- The middle of a strut of fixed length between a driven arm and a simulator's cockpit.
- Ball joints at the strut's ends are 804 mm apart. The end fittings take up 62 mm each.
- The fittings are plugs, turned to suit the tube, that are bonded 40 mm deep into each end.
- Force along the strut: up to 6 kN, push and pull, reversing many times a second.
- No bending, since both ends swivel.
- It should give as little as possible along its length, and add little moving mass.
- Two struts in each machine also have a thin sensor lead tied to them.
- 36 a year.

What is left between the fittings is 804 − 2 × 62 = 680 mm. Drawn 6061 tube of 42 × 2 mm is cut to that length and anodised; the saw is the only machine it needs.

Its section is 251 mm², so 6 kN makes 24 MPa. Buckling over the full 804 mm would need π²EI/L² = 53 kN, about nine times the load. Stiffness is the better reason for the size: EA/L is 25 kN/mm, so the tube gives about 0.2 mm at full force. It weighs under half a kilogram.

The 38 mm bore gives each plug some 4,700 mm² of glue, which carries 6 kN at 1.3 MPa. The tube has no holes, so nothing starts a crack under the reversing load.

The part in build123d (millimetres):

```python
"""Strut tube."""

from build123d import *

STRUT_D = 42
STRUT_WALL = 2
TUBE_LONG = 680

with BuildPart() as tube:
    Cylinder(STRUT_D / 2, TUBE_LONG)
    Hole(STRUT_D / 2 - STRUT_WALL)

result = tube.part
```
